Left wall of a fanless 480 W DIN rail supply, 30,000 a year. It is the main heat path to still air at 50 °C. In mm: x inward from the heat spreaders' contact plane, y back from the case front, z up from its bottom.

- Two spreaders, 16 W together at 230 V and up to 27 W at 100 V, where the whole supply loses 11 W more: M3 threads at (y, z) (14.4, 51.5), (14.4, 86.7), (47.3, 97.8), (61.4, 71.3).
- Front panel: seat at y 1.3, or 4.6 behind its finger recess (z 47–77), and 45° corners to y 8.3; pockets in the seat for the wall's tongues, 6.4 mm long (z) and reaching y 0.9, at z 22 and 102; 7 mm barbs at (17.2, 11), (23.5, 113); 3 mm screw at (13.2, 113).
- Cover, inner faces at z 0.8, z 123.2, y 112.2: M3 screws at x 5.2, y 34.2, top and bottom, and x 6.2, z 22 and 72, behind.
- Output board's tab, 6.6 (z) × 1.6, at (30.6, 106).

Each upper back screw pulls 70 N. Nothing may protrude sideways.

The wall must spread up to 27 W from two spreaders and hold the cover's screws. I stamp it in a progressive die from 1.5 mm aluminium 5052-H32, which conducts more than twice as well as mild steel and bends at a radius of one thickness.

The sheet must also take the sunk screw heads. A standard M3 head is up to 1.65 mm deep, its cone 6.3 mm across at the top, so all five sinks are 6.3 mm across; in 5.9 mm sinks it would stand up to (6.3 − 5.9) / 2 = 0.2 mm proud of the side. The cone's last 0.15 mm enters the 3.8 mm mouths of the spreaders' threads.

Two lugs and a 13 mm back flange carry 4.2 mm holes for clinch nuts, since the sheet is too thin for a sound thread. Notches beside each lug run 0.8 mm past the bend, so the metal does not tear there.

A 70 N screw pull acts 7 mm from the wall's middle. If only 15 mm of flange shares it, the stress is 70 × 7 / (15 × 1.5² / 6) = 87 MPa, against a yield of about 160.

Slots take the panel's barbs and, with 0.2 mm play a side, the output board's tab.

CAD program (build123d, mm):

```python
"""Left wall. Here x runs to the right from the case's middle, so the brief's x 0 lies at x = -28.5; y and z are the brief's."""

from math import sqrt
from build123d import *

WIDTH, HEIGHT, DEPTH, CHAMFER = 60, 124, 113, 7.3
SIDE, MID = WIDTH / 2, HEIGHT / 2
WALL_T = 1.5
LUG_R = 1.5
FLANGE_R = 2.5
COVER_T = 0.8
INSIDE, WALL_BACK = SIDE - WALL_T, DEPTH - COVER_T
FLANGE_W, FLANGE_Z = 13, 2.2
LUG_Y, LUG_L, RELIEF_W, TIP_R = 34.2, 11.5, 1.5, 4.5
LUG_X, LUG_W, RELIEF_D = 23.3, 9.6, 3.8  # room for the lug's bend and its clinch nut
TONGUE_Z, TONGUE_W, TONGUE_H = 22, 6, 0.4
HOOKS, SLOT_W, SLOT_L = [(17.2, 11), (23.5, HEIGHT - 11)], 2.2, 8.6
TAB_Z, TAB_SLOT_W, TAB_SLOT_L = 106, 2, 7
PANEL_SCREW = (13.2, HOOKS[1][1])
FRONT_SINK_SCREWS, REAR_SINK_SCREWS = [(14.4, 51.5), (14.4, 86.7)], [(47.3, 97.8), (61.4, 71.3)]
SINK_D = 6.3  # the largest cone of a standard M3 head, which then lies flush
SINK_HOLE = 3.7
BACK_SCREWS = [(x, z) for z in (22, 72) for x in (-22.3, 22.3)]
LIP = 1.3
SCOOP_D = 3.3
SCOOP_FLAT = 29.4
SCOOP_L = 40.4
OUTPUT_PROUD, OUTPUT_DEPTH = 1.5, 30  # the output terminals' housing: how far it stands out of the front, and its whole depth
BACK_T = 1.3
BOARD_T = 1.6
OUTPUT_Y = OUTPUT_DEPTH - OUTPUT_PROUD + BACK_T
SHANK_D = 4.2
CUT = Mode.SUBTRACT


def outline(corners):
    """A face from corners (u, v), or (u, v, radius) where they are rounded."""
    with BuildSketch() as sketch:
        Polygon(*[c[:2] for c in corners], align=None)
        for u, v, r in (c for c in corners if len(c) == 3):
            fillet(sketch.vertices().sort_by_distance((u, v))[0], r)
    return sketch.sketch


def both_ends(lower):
    """Corners (y, z) of the case's lower half, followed by their mirror images in the upper half."""
    return lower + [(y, HEIGHT - z, *r) for y, z, *r in reversed(lower)]


def wall_edge(lug_z, flange_y, tip=()):
    """A side wall's corners, with its lugs reaching lug_z and its back flange reaching flange_y."""
    bevel, root, heel = CHAMFER + LIP * sqrt(2), COVER_T + RELIEF_D, WALL_BACK - WALL_T - FLANGE_R
    a, b, r = LUG_Y - LUG_W / 2, LUG_Y + LUG_W / 2, 0.6
    return both_ends([
        (LIP + SCOOP_D, MID - SCOOP_FLAT / 2), (LIP, MID - SCOOP_L / 2),
        (LIP, TONGUE_Z + TONGUE_W / 2), (LIP - TONGUE_H, TONGUE_Z + TONGUE_W / 2),
        (LIP - TONGUE_H, TONGUE_Z - TONGUE_W / 2), (LIP, TONGUE_Z - TONGUE_W / 2),
        (LIP, bevel - LIP), (bevel - COVER_T, COVER_T),
        (a - RELIEF_W, COVER_T), (a - RELIEF_W, root, r), (a, root, r), (a, lug_z, *tip),
        (b, lug_z, *tip), (b, root, r), (b + RELIEF_W, root, r), (b + RELIEF_W, COVER_T),
        (heel - 2, COVER_T), (heel - 0.6, FLANGE_Z), (flange_y, FLANGE_Z, *tip)])


def angle(u, v, t, r, up, out):
    """Section of a bend with its heel at (u, v): one leg rises by up, the other runs toward -u by out."""
    way = 1 if up > 0 else -1
    return outline([(u, v, r + t), (u, v + up), (u - t, v + up), (u - t, v + way * t, r), (u - out, v + way * t), (u - out, v)])


def side_wall():
    """The right-hand form that both walls share: plate, hook slots, and two lugs and a back flange with holes for clinch nuts."""
    lug_bend, flange_bend = WALL_T + LUG_R, WALL_T + FLANGE_R
    with BuildPart() as wall:
        with BuildSketch(Plane.YZ.offset(INSIDE)):
            add(outline(wall_edge(COVER_T + lug_bend, WALL_BACK - flange_bend)))
            with Locations(*HOOKS):
                RectangleRounded(SLOT_W, SLOT_L, 0.5, mode=CUT)
        extrude(amount=WALL_T)
        with BuildSketch(Plane.XZ.offset(-LUG_Y)):
            add(angle(SIDE, COVER_T, WALL_T, LUG_R, RELIEF_D, LUG_L))
            add(angle(SIDE, HEIGHT - COVER_T, WALL_T, LUG_R, -RELIEF_D, LUG_L))
        extrude(amount=LUG_W / 2, both=True)
        fillet(wall.edges().filter_by(Axis.Z).group_by(Axis.X)[0], TIP_R)
        with BuildSketch(Plane.XY.offset(MID)):
            add(angle(SIDE, WALL_BACK, WALL_T, FLANGE_R, -flange_bend - 0.5, FLANGE_W))
        extrude(amount=MID - FLANGE_Z, both=True)
        fillet(wall.edges().filter_by(Axis.Y).group_by(Axis.X)[0], TIP_R)
        with Locations((LUG_X, LUG_Y, MID)):
            Hole(SHANK_D / 2)
        with Locations(*[Pos(x, WALL_BACK, z) * Rot(-90, 0, 0) for x, z in BACK_SCREWS if x > 0]):
            Hole(SHANK_D / 2, 2 * WALL_T)
    return wall.part


def on_left(y, z):
    return Pos(-SIDE, y, z) * Rot(0, -90, 0)


with BuildPart() as wall:
    add(side_wall().mirror(Plane.YZ))
    with Locations(*[on_left(*at) for at in (PANEL_SCREW, *FRONT_SINK_SCREWS, *REAR_SINK_SCREWS)]):
        CounterSinkHole(SINK_HOLE / 2, SINK_D / 2, 2 * WALL_T, 90)
    with BuildSketch(Plane.YZ.offset(-SIDE)), Locations((OUTPUT_Y + BOARD_T / 2, TAB_Z)):
        RectangleRounded(TAB_SLOT_W, TAB_SLOT_L, 0.3)
    extrude(amount=WALL_T, mode=CUT)

result = wall.part
```
